The lift screw of a press tester hangs from this housing, which passes the test force into the head's back wall. The force is 490 N upward in work and 600 N in a crash; downward there is only the slide's weight, about 18 N.

Zero is the screw's axis at its bearing shoulder, z up. Two 10 × 22 × 6 mm angular-contact bearings with a 0.5 mm shim sit above the shoulder. They are held by a cap 30 mm square, with M3 screws at x and y ±11.5. A locknut up to 16.2 mm across clamps them from above.

The wall is 22 mm behind the axis. M4 screws come through it at x -23, 0 and 16, and a 4 mm dowel at x -16.5, all at z 8. Stay between x -31 and 20.5; a carriage passes 16 mm ahead, and at the top of its travel its guide block runs up past the left side at x -31. Make 150 a year.

The force goes up, so the seat opens downward. The bearings then press against a solid lip 3.5 mm thick, and the cap's small screws only hold the preload and the slide's weight. The 22 mm seat is 12.5 mm deep, and an 18 mm hole through the lip lets the locknut reach the inner ring.

The block is 16 mm high, 50 wide and 37 deep, with its front 1 mm clear of the carriage. It is shallow for its reach. In a crash 600 N at 22 mm tries to tip it with 13 N·m, and the three M4 screws sit only 8 mm below its upper edge. They take about 1,650 N together, 550 N each, well under their tightening force. Their holes are tapped 8 mm deep. The dowel sets the block's place along the wall.

It is milled from 6061, with the seat bored square to the face that takes the cap.

CAD program (OpenSCAD, mm):

```openscad
// Z bearing block. Takes the test force from the screw into the body's back wall

$fn = 96;
eps = 0.01;

BOTH = [-1, 1];
PITCH = [[3, 0.5], [4, 0.7], [5, 0.8], [6, 1], [8, 1.25]];
CORE = [[3, 2.5], [4, 3.3], [5, 4.2], [6, 5], [8, 6.8]];
DOWEL_SLIP = 4.02;
DOWEL_L = 10;
LEAD_IN = 0.5;
FIXED_BEARING = [10, 22, 6];
SHIM = [16, 22, 0.5];  // DIN 988, picked so that the outer rings stand 0.02 to 0.05 proud of their seat
POST_W = 30;
POST_T = 16;
PASS_D = 18;
CAP_SCREW = 11.5;
Z_SCREW = [22, -22];
Z_BLOCK_X = [-30, 20];
Z_BLOCK_SCREWS = [-23, 0, 16];
Z_BLOCK_DOWEL = -16.5;

wall = -Z_SCREW[1];

module block(x, y, z) {
    translate([x[0], y[0], z[0]])
        cube([x[1] - x[0], y[1] - y[0], z[1] - z[0]]);
}

module drill(d, depth) {
    translate([0, 0, -eps])
        cylinder(d = d, h = depth + eps);
}

// Blind tapped holes, drilled two pitches deeper than their thread.
module tap(m, depth) {
    drill(lookup(m, CORE), depth + 2 * lookup(m, PITCH));
    drill(m, depth);
}

// A reamed or bored seat with its lead-in.
module seat(d, depth) {
    drill(d, depth);
    translate([0, 0, -eps])
        cylinder(r1 = d / 2 + LEAD_IN + eps, r2 = d / 2, h = LEAD_IN + eps);
}

// The bearing pair's seat and the cap's four threads.
module fixed_seat() {
    drill(PASS_D, POST_T + eps);
    seat(FIXED_BEARING[1], 2 * FIXED_BEARING[2] + SHIM[2]);
    for (a = BOTH, b = BOTH)
        translate([a * CAP_SCREW, b * CAP_SCREW, 0])
            tap(3, 7);
}

// A place on the back wall, with its z axis into the block.
module on_wall(x) {
    translate([x, wall, POST_T / 2])
        rotate([90, 0, 0])
            children();
}

difference() {
    block(Z_BLOCK_X, [-POST_W / 2, wall], [0, POST_T]);
    fixed_seat();
    for (x = Z_BLOCK_SCREWS)
        on_wall(x) tap(4, 8.1);
    on_wall(Z_BLOCK_DOWEL) seat(DOWEL_SLIP, DOWEL_L - 3);
}
```
